- Forms the root of a robot's right pectoral fin, holds the soft skin's edge and keeps the skin off three servos.
- Datum: front edge of the box's side wall, 20 below its top. Sizes are outboard and aft.
- Carried by three lugs on a plate 6 thick and 42 high, 24 to 300 aft. Lugs: 10 wide and 6 thick, reaching 22 outboard at 36, 127 and 294 aft; vertical M4 threads at 16.5 outboard.
- Rays, 18 wide, swing 40° down to 50° up about an axis 48 outboard, at 58, 138 and 218 aft. Servo, bracket and lead fill 11 to 67 aft of each ray's centre line, 28 high, out to 72. Against the plate, the bracket's foot starts 1 aft of that line. Each ray's arm has a hub 20 across on the swing axis; with its horn and screw heads it fills 6.2 ahead of that line to 10 aft.
- The skin starts 16 outboard and, behind 348 aft, reaches in to the hull. Its cuffs, above and below, are 1.8 thick and reach 6 inboard, ending in a bead 2.4 wide and 1.7 high.
- Clamping strips: M3 screws 5 outboard, at 58 to 322 aft, every 66.
- The root is 100 thick and starts 32 ahead of the datum.
- Flooded pool water; skin pull about 35 N. Five a year.

Grooves, screw seats and three hollow hoods face in several directions. At five a year that suits powder-printed PA12, which needs no tool and no draft.

The frame slides inboard over the finished drives. Its slots clear each lug by 0.3 mm a side, and 8 mm wells lead the M4 screws down to them.

Each hood is 35 mm high with a 2 mm wall and a round nose, so the stretched skin slides over it. It starts 11 mm behind its ray's centre line and ends at 69.5 mm. That leaves 2 mm to its own ray and 1.5 mm to the next. The front is open for the arm.

A groove takes the skin's bead, so the cuff is held by shape as well as by squeeze. Flat pads with M3 inserts, five above and five below, give the strips a level seat on the curved root.

Holes of 6.5 mm at top and bottom let air out and water drain.

The part in CadQuery (millimetres):

```python
"""Right fin frame.

x runs from the robot's middle to its left, y aft from the nose, z up: the brief's datum lies at (-92, 82, 0).
The left frame is built first, and mirrored at the end.
"""

import math
import cadquery as cq

MID = 65  # the plane of the fins above the belly: half the thickness
HULL_X = 92  # half the width of head, box, cover and caudal fin
TRAILING = 1.5  # half the thickness of a trailing edge
FOIL = [(0.005, 0.17), (0.02, 0.33), (0.05, 0.49), (0.1, 0.66), (0.18, 0.83), (0.28, 0.95), (0.4, 1), (0.55, 0.94), (0.7, 0.73), (0.85, 0.35), (1, 0)]
FIN = [(HULL_X, 50, 528, 50), (100, 68, 524, 48), (113, 85, 513, 44), (132, 98, 496, 38), (160, 110, 470, 29), (200, 126, 432, 16), (250, 145, 397, 5.5), (300, 166, 369, 2.5), (350, 189, 342, 2), (400, 215, 319, 2),
       (435, 238, 307, 2), (455, 257, 300, 2), (464, 271, 294, 2), (467, 280, 289, 2)]
FIN_ROOM = [(HULL_X - 1, 56, 514, 47), (100, 78, 509, 45), (113, 93, 498, 41), (132, 105, 480, 35), (160, 118, 452, 26), (200, 138, 410, 13.3), (230, 158, 378, 6.2), (256, 184, 342, 2.2)]
SEAM = 0.3  # between neighbouring shells
BAND_X, BAND_Y = 108, 430  # where the hard hull ends and the silicone begins
SHAFT_X = 140
RAY_Y = (140, 220, 300)
SHAFT_OUT = SHAFT_X - HULL_X  # from the box's wall to a shaft
SERVO_L = 40
SERVO_X = -10
LEAD_Y = 45
HORN_D = 20
ARM_W = 9
PLATE_T, PLATE_H, PLATE_Y = 6, 42, (106, 382)
FOOT_X = PLATE_T - SHAFT_OUT  # the plate's outer face
LUGS_Y, LUG_W, LUG_T, LUG_L, LUG_SCREW_X, LUG_GRIP = (118, 209, 376), 10, 6, 16, 108.5, 10
FRAME_X = 122
CUFF_W = 3
BEAD_H = 1.7
BEAD_W = 3
STRIP_SEAT = 3.3
CUFF_IN = CUFF_W + BEAD_W
STRIP_Y, STRIP_HOLES = 112, [(97, 140 + 66 * k) for k in range(5)]
STRIP_PAD, STRIP_GRIP, STRIP_SINK = 9.4, 4, 1.2  # a flat, square pad at each screw: its width, its height, and how far it is sunk in the frame
FRAME_WALL = 3
HOOD_R, HOOD_WALL, HOOD_NOSE_X, HOOD_Y, HOOD_EDGE = 17.5, 2, 9, (11, 69.5), 1.8
POST_W = 8  # of the fin frame's post on the middle lug, where it passes an arm
FIN_VENT_D = 6.5
FIN_VENTS_Y = (173, 239, 305)
CLEAR = {3: 3.4, 4: 4.5, 8: 8.2}  # clearance holes
INSERT_DEPTH = 8
FAR = 1000
PLATE_X = HULL_X + PLATE_T
UP = (0, 0, 1)
DOWN = (0, 0, -1)


def facing(point, out):
    """The place of a hole's mouth, a screw or an insert, with z out of the face."""
    return cq.Plane(origin=point, xDir=(1, 0, 0), normal=out)


def block(x, y, z):
    """A box between limits."""
    return cq.Workplane("XY").box(x[1] - x[0], y[1] - y[0], z[1] - z[0], centered=False).translate((x[0], y[0], z[0]))


def about(middle, size):
    return middle - size / 2, middle + size / 2


ALL = about(0, 2 * FAR)


def bore(part, places, d, depth):
    """A round hole that runs in from each place."""
    for place in places:
        part = part.cut(cq.Workplane(place).circle(d / 2).extrude(-depth))
    return part


def insert_holes(part, places, thread):
    """For heat-set inserts: 1 over the thread, 2 deeper than the insert."""
    return bore(part, places, thread + 1, INSERT_DEPTH)


def faired(rows, count):
    """Rows at even steps on a smooth curve through the given ones."""
    steps = [math.dist(a, b) for a, b in zip(rows, rows[1:])]
    rates = [[(v - u) / h for u, v in zip(a, b)] for a, b, h in zip(rows, rows[1:], steps)]
    slopes = [rates[0], *([(p * k + q * h) / (h + k) for p, q in zip(a, b)] for a, b, h, k in zip(rates, rates[1:], steps, steps[1:])), rates[-1]]
    run, out = [sum(steps[:i]) for i in range(len(steps) + 1)], []
    for i in range(count):
        s = run[-1] * i / (count - 1)
        k = min(sum(r <= s for r in run), len(steps)) - 1
        t, h = (s - run[k]) / steps[k], steps[k]
        out.append([(1 + 2 * t) * (1 - t) ** 2 * a + t * (1 - t) ** 2 * h * p + t * t * (3 - 2 * t) * b + t * t * (t - 1) * h * q for a, b, p, q in zip(rows[k], rows[k + 1], slopes[k], slopes[k + 1])])
    return out


def aerofoil(x, nose, tail, half, edge=TRAILING):
    """The section at x: one curve from the trailing edge round the nose and back."""
    upper = [(math.sqrt(u), nose + u * (tail - nose), half * h + edge * u ** 3) for u, h in FOIL]
    ring = [*upper[::-1], (0, nose, 0), *((-t, y, -z) for t, y, z in upper)]
    curve = cq.Edge.makeSpline([cq.Vector(x, y, z) for _, y, z in ring], parameters=[1 - t for t, _, _ in ring])
    return cq.Wire.assembleEdges([curve, cq.Edge.makeLine(curve.endPoint(), curve.startPoint())])


def fin_form():
    return cq.Workplane(obj=cq.Solid.makeLoft([aerofoil(*row) for row in faired(FIN, 36)]))


def fin_room(wall=0):
    """The room in the fin's root, or what lies one wall's thickness inside it."""
    rows = faired(FIN_ROOM[:5] if wall else FIN_ROOM, 20)
    sections = [aerofoil(x, nose + 1.8 * wall, tail - 2 * wall, half - 0.9 * wall, 0.75) for x, nose, tail, half in rows]
    return cq.Workplane(obj=cq.Solid.makeLoft(sections))


def clipped(form, x=ALL, y=ALL, z=ALL):
    return form.intersect(block(x, y, z))


def strip_seats(form, holes):
    """Upright inserts, sunk a little in the form's upper face."""
    seats = []
    for x, y in holes:
        upright = cq.Edge.makeLine(cq.Vector(x, y, 0), cq.Vector(x, y, FAR))
        top = max(vertex.Z for vertex in upright.intersect(form.val()).Vertices())
        seats.append(facing((x, y, round(top - STRIP_SINK, 1)), UP))
    return seats


def and_below(seats):
    return seats + [facing((seat.origin.x, seat.origin.y, -seat.origin.z), DOWN) for seat in seats]


def flat_pads(part, seats):
    """Where strip and frame meet flat: a pad on one side of each seat, and room for its mate on the other."""
    for seat in seats:
        part = part.cut(cq.Workplane(seat).rect(STRIP_PAD + 2 * SEAM, STRIP_PAD + 2 * SEAM).extrude(2 * STRIP_GRIP))
    for seat in seats:
        part = part.union(cq.Workplane(seat).rect(STRIP_PAD, STRIP_PAD).extrude(-STRIP_GRIP))
    return part


def strip_inserts(part, seats):
    return insert_holes(flat_pads(part, seats), seats, 3)


def hood():
    """Over one drive, from the frame outward; open toward the arm, and shut behind the lead."""
    def outline(radius):
        return cq.Workplane("XZ", origin=(HOOD_NOSE_X - SHAFT_OUT, HOOD_Y[0], 0)).slot2D(2 * SHAFT_OUT + 2 * radius, 2 * radius)

    length, inner = HOOD_Y[1] - HOOD_Y[0], HOOD_R - HOOD_WALL
    part = (
        outline(HOOD_R).extrude(-length)
        .faces("<Y or >Y").edges().fillet(HOOD_EDGE)
        .cut(outline(inner).extrude(HOOD_WALL - length))
        .cut(block((-FAR, FRAME_X - SHAFT_X - 4), ALL, about(0, 2 * inner)))
        .cut(block((-FAR, FOOT_X + SEAM), ALL, ALL))
    )
    return bore(part, [facing((SERVO_X - SERVO_L / 2, LEAD_Y, HOOD_R), UP)], FIN_VENT_D, 2 * HOOD_R)  # vent and drain, inside the frame's land


def fin_vents():
    """Up through frame and strip, between the strip's screws; the same holes are the drains below."""
    return [facing((STRIP_HOLES[0][0], y, PLATE_H / 2 + 3), DOWN) for y in FIN_VENTS_Y]


def make_fin_frame():
    """The fin's root: a nose, seats for two strips, grooves and a land for the skin, and a window and a hood for each servo. It slides over the drives onto the plate's lugs."""
    face, hollow, seat_form = PLATE_X + SEAM, fin_room(STRIP_SEAT + FRAME_WALL), fin_room(STRIP_SEAT)
    post = (face, PLATE_X + LUG_L + 2)

    room = clipped(hollow, (0, FRAME_X + 1), (LUGS_Y[0], BAND_Y - FRAME_WALL))
    room = room.cut(block((0, face + FRAME_WALL), ALL, ALL))
    for y in LUGS_Y[::2]:
        room = room.cut(block(post, about(y, LUG_W + 4), ALL))
    room = room.cut(block(post, about(LUGS_Y[1], LUG_W + 4), (HORN_D / 2 + 1, FAR)))

    frame = (
        clipped(fin_form(), (HULL_X + SEAM, BAND_X), (-FAR, STRIP_Y))
        .union(clipped(seat_form, (HULL_X + SEAM, BAND_X - CUFF_IN + SEAM), (STRIP_Y, BAND_Y)))
        .union(clipped(fin_room(BEAD_H), (BAND_X - CUFF_IN + SEAM, BAND_X - CUFF_W), (STRIP_Y, BAND_Y)))
        .union(clipped(fin_room(), (BAND_X - CUFF_W, FRAME_X), (-FAR, BAND_Y)))
        .cut(room)
    )
    frame = strip_inserts(frame, and_below(strip_seats(seat_form, STRIP_HOLES)))
    frame = frame.cut(block((0, face), (PLATE_Y[0] - 1, PLATE_Y[1] + 1), about(0, PLATE_H + 1)))
    for y in RAY_Y:
        frame = frame.cut(block((0, face + FRAME_WALL), (y - ARM_W + 1, y + HOOD_Y[1] - HOOD_WALL), about(0, 2 * (HOOD_R - HOOD_WALL))))
    cover = hood()
    for y in RAY_Y:
        frame = frame.union(cover.translate((SHAFT_X, y, 0)))
    frame = frame.union(block(post, about(LUGS_Y[1], POST_W), (LUG_T / 2, HOOD_R)))
    for y in LUGS_Y:
        frame = frame.cut(block((0, post[1] + 1), about(y, LUG_W + 0.6), (-LUG_T / 2 - 0.5, LUG_T / 2)))
    frame = bore(frame, [facing((LUG_SCREW_X, y, 0), DOWN) for y in LUGS_Y], CLEAR[4], MID)
    frame = bore(frame, [facing((LUG_SCREW_X, y, LUG_T / 2 + LUG_GRIP), DOWN) for y in LUGS_Y], 8, MID)
    for vent in fin_vents():  # each opens into the room right up to its roof
        x, y, z = vent.origin.toTuple()
        frame = bore(frame, [vent, facing((x, y, -z), UP)], FIN_VENT_D, MID)
        for reach in ((z, FAR), (-FAR, -z)):
            frame = frame.cut(clipped(hollow, (x, face + FRAME_WALL), about(y, FIN_VENT_D - 0.5), reach))
    return frame


result = make_fin_frame().mirror("YZ")
```
